The knee fork joins thigh, cylinder and shank of a powered walking frame and turns from straight to 120° bent; 120 are needed a year, the same for left and right. From the knee axis, y back and z up, it holds two spherical bearings, outer rings 26 x 9 mm, centred 14 mm either side of the middle of a 16 mm thigh tongue; a 16 mm rod eye on a 10 mm pin at (16, -41) pushes with up to 6.6 kN, at which its shock valve opens (210 bar on a 20 mm bore); and a shank tube with a 24 x 30 mm spigot hangs at y = 6 from z = -98, held by a 6 mm cross pin at z = -83. The thigh's front face lies at y = -15 when straight, and its 30 mm wide shoulders begin 44 mm from the axis; a sensor cable must pass from the front into the tube, an angle sensor sits on either side on M3 screws at 21 mm radius, and a cap screws to the front.

A 17 mm slot takes both the tongue and the rod eye, so it can all be cut from behind in one set-up. I mill it from 7075 bar, 40 mm wide, with both bearing seats bored in the same set-up so that they line up. Each seat opens outward and ends on a 1 mm shoulder beside the slot.

That leaves cheeks of 11.5 mm. At the rod's pin they see 6,600 / (2 x 10 x 11.5) = 29 MPa. An 11 mm web closes the front and ties them together; above it a thinner bridge carries a buffer pad, which stops the straight knee 24 mm above the axis. A sloping land at the rear meets the thigh's shoulders at 120°.

The tube's hole is 32 mm deep, and its drill point breaks into the slot. With a 6 mm hole through the web, that gives the cable its way down. Sensor threads on both sides make one piece fit either leg.

The part in build123d (millimetres):

```python
"""Knee fork."""

import math
from collections import namedtuple
from functools import cache
from build123d import *

SHANK_Y = 6
RANGE = {"abduction": (-15, 45), "hip": (-25, 115), "rotation": (-25, 25), "knee": (0, 120), "ankle": (-40, 25), "roll": (-20, 20)}
LEAD = 0.5
BEARING = (15, 26, 12)
BEARING_OUTER_W = 9
BEARING_SEAT = BEARING[1] - 0.02
SEAT_DEPTH, SEAT_SHOULDER = (BEARING[2] + BEARING_OUTER_W) / 2, BEARING[1] - 2
ENCODER_EAR = (21, 35)
KNEE_ENCODER_WAY = -80
PIN_D = 10
THIGH_W = 30
FORK_W, FORK_GAP, FORK_HUB, FORK_WEB, FORK_WEB_TOP, FORK_SLOT, FORK_LOW, FORK_PIN_Z = 40, 17, 20, -13, -16, -64, -98, -83
FORK_FRONT, FORK_BRIDGE, FORK_TOP, FORK_LAND = -24, -17.4, 30, (36, 50)  # the bridge carries the extension stop's pad; the thigh's shoulders meet the land at full flexion
KNEE_LUG = (16, -41)
KNEE_CAP_SCREWS = (-35, -53)
FOOT_LEAD_Z = -23
TUBE_SPIGOT = (24, 30)
TUBE_TOP_D = 36
LEAD_GRIP = (2.5, 6, 6)
X, Y, Z = Vector(1, 0, 0), Vector(0, 1, 0), Vector(0, 0, 1)
COARSE = {3: 0.5, 4: 0.7, 5: 0.8, 6: 1, 8: 1.25}
REAMER_SHORT = 0.5  # of a blind hole's depth
Hub = namedtuple("Hub", "u v r")
Bore = namedtuple("Bore", "at along d depth kind pitch thread sink blind")


def polar(r, degrees):
    return r * math.cos(math.radians(degrees)), r * math.sin(math.radians(degrees))


def turned(u, v, degrees):
    return tuple(Vector(u, v).rotate(Axis.Z, degrees))[:2]


def outline(*nodes):
    """A face within corners (u, v) or (u, v, fillet) and round Hubs, anticlockwise."""
    centres = [Vector(n[0], n[1]) for n in nodes]
    radii = [n.r if isinstance(n, Hub) else 0 for n in nodes]
    lines = []
    for k in range(len(nodes)):
        a, b, ra, rb = centres[k - 1], centres[k], radii[k - 1], radii[k]
        out = (b - a).normalized().rotate(Axis.Z, -math.degrees(math.acos((ra - rb) / (b - a).length)))
        lines.append([a + out * ra, b + out * rb])
    arcs = []
    for node, corner, into, away in zip(nodes, centres, lines, lines[1:] + lines[:1]):
        first, second = (into[1] - into[0]).normalized(), (away[1] - away[0]).normalized()
        if not isinstance(node, Hub) and len(node) > 2:
            back = node[2] * math.tan(math.radians(first.get_angle(second)) / 2)
            into[1], away[0] = corner - first * back, corner + second * back
        if (into[1] - away[0]).length > 1e-6:
            arcs.append(Edge.make_tangent_arc(into[1], first, away[0]))
    face = Face(Wire(arcs + [Edge.make_line(a, b) for a, b in lines if (a - b).length > 1e-6]))
    return face if face.normal_at().Z > 0 else -face


def lathe_section(*points):
    """The half section (diameter, z) of a turned piece."""
    return Face(Wire.make_polygon([(d / 2, 0, z) for d, z in points]))


def drilled(at, along, d, depth, blind=False, sink=0):
    return Bore(Vector(at), Vector(along), d, depth, "drill", 0, 0, sink, blind)


def reamed(at, along, d, depth, blind=False, lead=LEAD):
    return Bore(Vector(at), Vector(along), d, depth, "ream", 0, 0, d + 2 * lead if lead else 0, blind)


def tapped(at, along, d, thread, pitch=None, depth=None, through=False):
    pitch = pitch or COARSE[d]
    return Bore(Vector(at), Vector(along), d, thread if through else depth or thread + 3 * pitch, "tap", pitch, thread, 0, not through)


def pilot(hole):
    """The drill that makes a hole, or that goes before its tap or reamer."""
    return round({"drill": hole.d, "tap": hole.d - hole.pitch + 0.01, "ream": hole.d - 0.2}[hole.kind], 1)


def cut_holes(holes):
    """Drills, taps and reams the piece that is being built; blind holes end in the drill's point."""
    for hole in holes:
        mouth = [(hole.sink, 0), (hole.d, (hole.sink - hole.d) / 2)] if hole.sink else [(hole.d, 0)]
        full = hole.depth if not hole.blind or hole.kind == "drill" else hole.thread or hole.depth - REAMER_SHORT
        foot = [(pilot(hole), full), (pilot(hole), hole.depth)] if full < hole.depth else []
        tip = hole.depth + hole.blind * pilot(hole) / 2 / math.tan(math.radians(59))
        plane = Plane(hole.at, z_dir=hole.along)
        revolve(plane.location * lathe_section((0, 0), *mouth, (hole.d, full), *foot, (0, tip)), Axis(hole.at, hole.along), mode=Mode.SUBTRACT)


def side_edges(builder):
    """The outer edges of a link's two side faces."""
    faces = builder.faces().sort_by(Axis.X)
    return [*faces[0].outer_wire().edges(), *faces[-1].outer_wire().edges()]


def encoder_screws(way):
    return [polar(ENCODER_EAR[0], way + s * ENCODER_EAR[1]) for s in (1, -1)]


FORK_HOLES = [
    reamed((FORK_W / 2, *KNEE_LUG), -X, PIN_D, FORK_W),
    *[tapped((s * FORK_W / 2, y, z), -s * X, 3, (FORK_W - FORK_GAP) / 2, through=True) for s in (1, -1) for y, z in encoder_screws(KNEE_ENCODER_WAY)],
    *[tapped((0, FORK_FRONT, z), Y, 4, FORK_WEB - FORK_FRONT, through=True) for z in KNEE_CAP_SCREWS],
    drilled((0, FORK_FRONT, FOOT_LEAD_Z), Y, LEAD_GRIP[1], FORK_WEB - FORK_FRONT),  # the foot's lead passes the web here
    reamed((0, SHANK_Y, FORK_LOW), Z, TUBE_SPIGOT[0], TUBE_SPIGOT[1] + 2, blind=True),
    drilled((FORK_W / 2, SHANK_Y, FORK_PIN_Z), -X, 6, FORK_W),
]


@cache
def make_knee_fork():
    front, rear, seat = SHANK_Y - TUBE_TOP_D / 2 - 1, SHANK_Y + TUBE_TOP_D / 2 + 1, FORK_W / 2 - SEAT_DEPTH
    near, far = (turned(THIGH_W / 2, along, -RANGE["knee"][1]) for along in FORK_LAND)
    with BuildPart() as fork:
        with BuildSketch(Plane.YZ):
            add(outline(Hub(0, 0, FORK_HUB), (FORK_WEB - 1, FORK_TOP, 6), (FORK_FRONT, FORK_TOP, 3), (FORK_FRONT, -68, 20), (front, FORK_LOW), (rear, FORK_LOW), (rear - 1, -62, 30), (*far, 3), (*near, 9)))
        extrude(amount=FORK_W / 2, both=True)
        chamfer(side_edges(fork), 2)
        for floor, low in ((FORK_WEB, FORK_SLOT), (FORK_BRIDGE, FORK_WEB_TOP)):  # slot for the tongue and the rod eye; a web and, above it, the bridge are left in front
            with BuildSketch(Plane.XZ.offset(-floor)):
                with Locations((0, low)):
                    RectangleRounded(FORK_GAP, 110, 6.5, align=(Align.CENTER, Align.MIN))
            extrude(amount=-60, mode=Mode.SUBTRACT)
        for s in (1, -1):
            bore = lathe_section((0, 0), (SEAT_SHOULDER, 0), (SEAT_SHOULDER, seat), (BEARING_SEAT, seat), (BEARING_SEAT, FORK_W / 2 - LEAD), (BEARING[1] + 2 * LEAD, FORK_W / 2), (0, FORK_W / 2))
            revolve(Rot(0, 90 * s, 0) * bore, Axis.X, mode=Mode.SUBTRACT)
        cut_holes(FORK_HOLES)
    return fork.part


result = make_knee_fork()
```
